The outboard support of a trunnion table stands on this spacer. Its axis must line up within 0.02 mm with a driven table that is already bolted to the same base.

Positions start on the base's top face, below the axis, at the support's front face. X runs away from the cradle, Y across.

- Axis height: nominally 280 above the base. The support's own centre height is 210.
- Base: M16 threads at X 30, Y ±45 and ±115; two 12 mm dowels, 15 high, at X 30, Y ±80.
- Support foot: X 0 to 56, Y ±170, with M10 screws at X 14 and 42, Y ±158, entering 18 deep.
- 18 h7 keys on Y 0 project 5 from the foot. They guide the support along X while its brake gap is set.
- Brake torque: 1,150 Nm about the axis.
- Yearly need: 50.

Height errors of table, support and base all meet at this piece, so it is the one that is ground last, to whatever height brings the axes level within 0.02. Nominally that is 280 − 210 = 70 mm. The program draws this finished height. A block milled to it is too low wherever the axes call for more, so this one is milled to 70.5 first, with its keyway, counterbores and top threads cut 0.5 deeper than drawn. Ground to 70, they have their drawn depths. A plain S355 block, 64 × 350, suits this: it is milled from two faces and goes flat on a surface grinder.

The support has to slide on the finished top. The four M16 heads therefore lie in counterbores 24 deep, 8 below the face, which also leaves them clear after grinding. An 18 H7 keyway runs right through along X and steers the slide. It is 6 deep for keys that project 5, so the foot never rides on them.

Grinding does nothing for the axis sideways. There the keys can play 0.018 either way and the dowels 0.012, together 0.03 before any error in the places of holes and keyways, so the keyway alone does not hold 0.02. Before the M10 screws are tightened, the support must be tapped across under a dial gauge until the axes agree within 0.02. Where a key binds first, its flank is ground back.

If the outer pair of base screws took all the brake's torque, each would see 1,150 / 0.23 = 5.0 kN, or 32 MPa on 157 mm².

The dowel holes are a slip fit at 12.03, so the block can come off for grinding and return to the same place. Two M12 threads above them take eye bolts for its 11 kg.

CAD program (build123d, mm):

```python
"""Support riser. Z starts on the base's top face; X runs toward the cradle, so the brief's X 30 is -30 here."""

from build123d import *

PZ = (0, 0, 1)
NZ = (0, 0, -1)
STANDING = (Align.CENTER, Align.CENTER, Align.MIN)
G18, G14, G38, G34 = 9.73, 13.16, 16.66, 26.44  # ISO 228 pipe threads
PITCH = {3: 0.5, 4: 0.7, 5: 0.8, 6: 1, 8: 1.25, 10: 1.5, 12: 1.75, 16: 2, 25: 1.5,
         G18: 0.907, G14: 1.337, G38: 1.337, G34: 1.814}
TAP_DRILL = {3: 2.5, 4: 3.3, 5: 4.2, 6: 5, 8: 6.8, 10: 8.5, 12: 10.2, 16: 14, 25: 23.5, G18: 8.8, G14: 11.8, G38: 15.25, G34: 24.5}
CLEARANCE = {3: 3.4, 4: 4.5, 5: 5.5, 6: 6.6, 8: 9, 10: 11, 12: 13.5, 16: 17.5}
COUNTERBORE = {4: 8, 5: 10, 6: 11, 8: 14, 10: 17.5, 12: 20, 16: 26}
HEAD_SINK = {d: d + 1 for d in COUNTERBORE}  # a cap screw's head lies 1 under the face
DOWEL_PLAY = 0.03  # dowels in blind holes are tight in one piece, and a slip fit in the one that lifts off
RISER_H, CENTRE_HEIGHT = 70, 210
KEY_W = 18
KEYWAY_DEPTH = 5
SUPPORT_RISER_SCREWS = [(-30, y, RISER_H) for y in (-115, -45, 45, 115)]
SUPPORT_RISER_DOWELS = [(-30, y, 0) for y in (-80, 80)]
RISER_SCREW_SINK, RISER_DOWEL_D, RISER_DOWEL_L = 24, 12, 30
SUPPORT_RISER_L, SUPPORT_RISER_W = 64, 350
RISER_KEYWAY_DEPTH = KEYWAY_DEPTH + 1
SUPPORT_FOOT_H = 24
EAR_TOP = SUPPORT_FOOT_H - 2 - CENTRE_HEIGHT
SUPPORT_BOLTS = [(x, EAR_TOP, z) for x in (-158, 158) for z in (14, 42)]


def on_level(places, z):
    return [(x, y, z) for x, y, _ in places]


def towards(place, way, depth=0.0):
    """A place whose Z points along way, depth further on."""
    return Plane(Vector(place) + Vector(way) * depth, z_dir=way).location


def block(xs, ys, zs, mode=Mode.ADD):
    with Locations((xs[0], ys[0], zs[0])):
        Box(xs[1] - xs[0], ys[1] - ys[0], zs[1] - zs[0], align=Align.MIN, mode=mode)


def holes(places, way, *steps):
    """Holes from places along way; each step is (diameter, depth)."""
    with Locations(*[towards(p, way) for p in places]):
        for d, depth in steps:
            Cylinder(d / 2, depth, align=STANDING, mode=Mode.SUBTRACT)


def tapped(places, way, d, depth):
    """Blind threads, drilled three pitches deeper."""
    holes(places, way, (d, depth), (TAP_DRILL[d], depth + round(3 * PITCH[d])))


def counterbored(places, way, d, through, sink=None):
    holes(places, way, (CLEARANCE[d], through), (COUNTERBORE[d], sink or HEAD_SINK[d]))


def riser(xs, width, screws, dowels):
    with BuildPart() as spacer:
        block(xs, (-width / 2, width / 2), (0, RISER_H))
        chamfer(spacer.edges().filter_by(Axis.Z), 3)
        block(xs, (-KEY_W / 2, KEY_W / 2), (RISER_H - RISER_KEYWAY_DEPTH, RISER_H), Mode.SUBTRACT)  # 18 H7
        counterbored(screws, NZ, 16, RISER_H, RISER_SCREW_SINK)
        holes(dowels, PZ, (RISER_DOWEL_D + DOWEL_PLAY, RISER_DOWEL_L / 2 + 2))
        tapped(on_level(dowels, RISER_H), NZ, 12, 22)  # for eye bolts
    return spacer.part


SUPPORT_RISER_THREADS = [(-z, -x, RISER_H) for x, _, z in SUPPORT_BOLTS]

# It is ground last, to the height that brings the support's axis within 0.02 of the table's
# Drawn as ground to the nominal 70: mill it to 70.5 first, with all depths from the top 0.5 greater
with BuildPart() as spacer:
    add(riser((-SUPPORT_RISER_L, 0), SUPPORT_RISER_W, SUPPORT_RISER_SCREWS, SUPPORT_RISER_DOWELS))
    tapped(SUPPORT_RISER_THREADS, NZ, 10, 20)

result = spacer.part
```
